This rod links a gripper's air piston to a cross pin that moves two jaws. Heights are from the rod's lower end.

- Piston: socket 8 mm across and 3.3 mm deep, sealed by a 7.5 × 1 O-ring. An M4 screw reaches 6.5 mm into the rod.
- Body: a guide bored to 8 mm and then hard anodised, 8.5 mm long, with an 8 × 12 U-cup in it. At the bottom of the 5.4 mm stroke the guide spans 8.7 to 17.2 mm, and a slot opens above it.
- Cross pin: hardened roller, 4 × 11.8 mm, axis at 23.85 mm, fixed in the rod.
- Jaw arms: one on each side of the middle plane, 3.985 mm apart, working on the pin's ends and reaching about 5 mm below it, or 6.1 mm at the shank's edge when the open jaws tilt them.

Air pushes with 220 N at most; loaded jaws pull up with 293 N. The rod is fitted from above. Air is dry, -5 to +60 °C. Yearly need: 2,000.

The rod slides through a seal and holds a pressed pin, but the working loads stress it little. Stainless 303 turns and taps well and resists rust. The shank is ground to 7.96 mm, for 0.04 mm of play in the guide before anodising. About half the coat's thickness grows inward on each side, so a coat of 0.02 mm leaves 0.02 mm of play, and one of 0.04 mm would leave none. The guide's coat must therefore be no thicker than 0.02 mm.

Above the guide the rod becomes a 3.7 mm tongue that passes between the arms with about 0.14 mm on each side. Its head is 10 mm wide, which leaves at least 2.35 mm of metal beside the chamfered pin hole; the bare shank would leave only 1.2. At 293 N the net section sees at most 293 / (3.7 × 4.7) = 17 MPa.

The tongue's shoulders lie at 17.45 mm, so they stay 0.25 mm above the slot's floor at the bottom of the stroke, and about 0.3 mm below the tilted arms at the top.

The pin hole is 3.98 mm, a 0.02 mm press fit. Reckoned as an elastic ring of 10 mm, the metal round it would see about 570 MPa, and soft 303 yields at about 240. So it gives a little as the pin goes in; the steel is ductile and still grips the pin. The lower end has a 0.6 mm long cone that enters the U-cup and the O-ring without cutting them.

The model, in CadQuery:

```python
"""Piston rod."""

import math
import cadquery as cq

M3, M4, M5 = 3, 4, 5
PITCH = {M3: 0.5, M4: 0.7, M5: 0.8}
DRILL_POINT = 140  # floor of blind holes
THREAD_CHAMFER = {M3: 0.2, M4: 0.3, M5: 0.3}
TAP_ROOM = 1.5  # core hole under a blind thread
LEAD_IN = 0.3
FIT_PLAY = 0.04  # in running and locating fits
RELIEF_W = 1  # run-out of the grinding wheel under a head
RELIEF_DEPTH = 0.15
PIN_D = 4  # DIN 5402 needle roller
PIN_HOLE_D = PIN_D - 0.02  # press fit
SEAL_LEAD_ANGLE = 25
GUIDE_D = 8  # hard anodised; the rod bears on a land of 1.5 under the U-cup and one of 3.5 over it
ROD_D = GUIDE_D - FIT_PLAY
ROD_L = 28.6
ROD_LEAD = 0.6  # cone that enters the U-cup and the gasket
ROD_PIN_Z = 23.85
ROD_THREAD_DEPTH = 8
ROD_HEAD_D = 10
ROD_HEAD_L = 9.2
TONGUE_T = 3.7
TONGUE_L = 11.15  # its shoulders stay above the slot's floor when the jaws are closed
SEAL_LEAD_SLOPE = math.tan(math.radians(SEAL_LEAD_ANGLE))
ROD_HEAD_Z = ROD_L - ROD_HEAD_L
SIDES = (-1, 1)


def core_d(thread):
    return thread - PITCH[thread]


def point_length(d):
    return d / 2 / math.tan(math.radians(DRILL_POINT / 2))


def drilled_hole(d, depth):
    """A blind hole that ends in the drill's point."""
    return (
        cq.Workplane("XZ")
        .polyline([(0, 0), (d / 2, 0), (d / 2, depth), (0, depth + point_length(d))])
        .close()
        .revolve(360, (0, 0, 0), (0, 1, 0))
    )


rod = (
    cq.Workplane("XZ")
    .polyline([
        (0, 0),
        (ROD_D / 2 - ROD_LEAD * SEAL_LEAD_SLOPE, 0),
        (ROD_D / 2, ROD_LEAD),
        (ROD_D / 2, ROD_HEAD_Z - RELIEF_W),
        (ROD_D / 2 - RELIEF_DEPTH, ROD_HEAD_Z - RELIEF_W),
        (ROD_D / 2 - RELIEF_DEPTH, ROD_HEAD_Z),
        (ROD_HEAD_D / 2, ROD_HEAD_Z),
        (ROD_HEAD_D / 2, ROD_L - LEAD_IN),
        (ROD_HEAD_D / 2 - LEAD_IN, ROD_L),
        (0, ROD_L),
    ])
    .close()
    .revolve(360, (0, 0, 0), (0, 1, 0))
)

# A chamfered thread, with its core hole below it
rod = (
    rod.faces("<Z").workplane(origin=(0, 0, 0))
    .cskHole(M4, M4 + 2 * THREAD_CHAMFER[M4], 90, depth=ROD_THREAD_DEPTH)
    .cut(drilled_hole(core_d(M4), ROD_THREAD_DEPTH + TAP_ROOM))
)

# Tongue
rod = rod.cut(
    cq.Workplane("XY", origin=(0, 0, ROD_L - TONGUE_L))
    .pushPoints([(0, s * (TONGUE_T + ROD_HEAD_D) / 2) for s in SIDES])
    .box(ROD_HEAD_D, ROD_HEAD_D, TONGUE_L, centered=(True, True, False))
)

# Pin hole
rod = (
    rod.copyWorkplane(cq.Workplane("ZX", origin=(0, TONGUE_T / 2, ROD_PIN_Z)))
    .cskHole(PIN_HOLE_D, PIN_HOLE_D + 2 * LEAD_IN, 90, depth=TONGUE_T)
)

result = rod
```
